- Drives the steering gear of a robot's wheel from a gearmotor above it.
- Datum: top face of the plate below, on the pinion's axis.
- Mating gear: module 2, 60 teeth, 20° pressure angle, axis 80 mm away, teeth from 4 to 18 mm up. Above it, a ring leaves 30 mm of radius free.
- Support: a 6804 bearing (20 x 32 x 7 mm) lies in the plate, flush with its top.
- Motor shaft: 12 mm, enters from above and ends 20 mm up. Its 4 mm key is 20 mm long, centred at 31.5 mm.
- The motor deck's underside is at 44 mm.
- Ratio: 3:1.
- Torque at the large gear: 33 N m continuous, 90 N m peak, both ways.
- Greased, under a cover. Eight pieces a year.

A ratio of 3:1 fixes 20 teeth. At peak, 90 N m on the large gear's 60 mm pitch radius gives 1,500 N at the tooth. Over 14 mm of common face the root stress is about 1,500 / (14 × 2 × 0.32) = 167 MPa, so C45 is strong enough at the root. Unhardened, it is too soft at the flanks. Their pressure, 190 × 2.5 × √(F / (14 × 40) × 4/3), is about 540 MPa at the 550 N of continuous duty and 900 MPa at peak, while unhardened C45 bears some 550 MPa in the long run. That leaves no margin, and the teeth would pit. So before the pinion is made, its order must call for teeth induction-hardened to at least 50 HRC. The mating gear, of the same steel, needs the same. The pinion is turned, reamed, broached and hobbed, its teeth are hardened, its journal is ground, and it is blackened.

The teeth are 16 mm wide and overlap the mate by 1 mm at each end, so small height errors cost no contact.

A ground 20 mm journal sits just below the teeth, in the plate's bearing. The tooth force then does not hang on the motor shaft alone. A 28 mm hub above takes the shaft, with an M4 set screw opposite the key to hold the height.

Once the teeth are hardened, the key is the tightest point. Its side sees about 76 MPa in continuous duty but some 208 MPa at peak, so peaks must stay short. The keyway runs right through for broaching and leaves 1.95 mm of wall in the journal, at the keyway's corners.

CAD program (CadQuery, mm):

```python
"""Steering pinion. z = 0 is the underside of the 32 mm plate, so the brief's datum, the plate's top, lies at z = 32."""

from math import acos, cos, pi, radians, sin, tan
import cadquery as cq

LEAD = 0.5
KEYS = {4: (4, 2.5), 5: (5, 3), 6: (6, 3.5), 8: (7, 4)}  # DIN 6885 A by width: height, depth in the shaft
BACKLASH = 0.16
PLATE_T = 32
SPUR_MODULE = 2
PINION_TEETH = 20
PINION_FACE = (35, 51)
PINION_TOP = 75
PINION_D = SPUR_MODULE * (PINION_TEETH + 2)
FOOT_BEARING, STEER_SHAFT_END = (20, 32, 7), 52  # a 6804 in the plate carries the pinion's journal, just under its teeth
PINION_FOOT, JOURNAL_D = PLATE_T - FOOT_BEARING[2], FOOT_BEARING[0] + 0.01
PINION_OUT = [(19, PINION_FOOT), (JOURNAL_D, PINION_FOOT + LEAD), (JOURNAL_D, PLATE_T), (23, PLATE_T), (23, PINION_FACE[0]), (PINION_D, PINION_FACE[0]), (PINION_D, PINION_FACE[1]),
              (28, PINION_FACE[1]), (28, PINION_TOP - LEAD), (27, PINION_TOP)]
PINION_IN = [(13, PINION_FOOT), (12, PINION_FOOT + LEAD), (12, PINION_TOP - LEAD), (13, PINION_TOP)]
PINION_TAP = (-14, 0, (STEER_SHAFT_END + PINION_TOP) / 2)


def turned(outside, inside):
    """A body of revolution from its outer line and its bore, both from the lower end up."""
    points = [(d / 2, z) for d, z in [*outside, *inside[::-1]]]
    return cq.Workplane("XZ").polyline(points).close().revolve(360, (0, 0), (0, 1))


def keyway_top(width, bore):
    return bore / 2 + KEYS[width][0] - KEYS[width][1] + 0.3


def keyway(width, bore, z0, z1):
    top = keyway_top(width, bore)
    return cq.Workplane("XY", origin=(0, 0, z0)).center(top / 2, 0).rect(top, width).extrude(z1 - z0)


def flank(module, teeth, backlash, top=1):
    """An involute tooth gap, from the root out: (radius, half the gap's angle)."""
    pitch, involute = module * teeth / 2, lambda a: tan(a) - a
    base, root = pitch * cos(radians(20)), pitch - 1.25 * module
    half = lambda r: (pi * module / 2 + backlash) / 2 / pitch - involute(radians(20)) + involute(acos(min(base / r, 1)))
    low = max(base, root + 0.3 * module)
    return [(root, half(root) - 0.2 * module / root), *((r, half(r)) for r in (low, pitch, pitch + top * module))]


def tooth_gap(teeth, z0, z1):
    """The gap between two teeth, on +x."""
    points = [(r * cos(a), r * sin(a)) for r, a in flank(SPUR_MODULE, teeth, BACKLASH, 1.3)]
    other = [(x, -y) for x, y in points]
    return (
        cq.Workplane("XY", origin=(0, 0, z0))
        .moveTo(*points[0])
        .lineTo(*points[1])
        .threePointArc(points[2], points[3])
        .lineTo(*other[3])
        .threePointArc(other[2], other[1])
        .lineTo(*other[0])
        .close()
        .extrude(z1 - z0)
    )


pinion = turned(PINION_OUT, PINION_IN).cut(keyway(4, 12, PINION_FOOT, PINION_TOP))

# A tooth stands on +x.
gap = tooth_gap(PINION_TEETH, *PINION_FACE)
for i in range(PINION_TEETH):
    pinion = pinion.cut(gap.rotate((0, 0, 0), (0, 0, 1), 360 * (i + 0.5) / PINION_TEETH))

# Threads stand at their major diameter: M4, through to the bore.
pinion = pinion.cut(cq.Workplane("YZ", origin=PINION_TAP).circle(4 / 2).extrude(9))

result = pinion
```
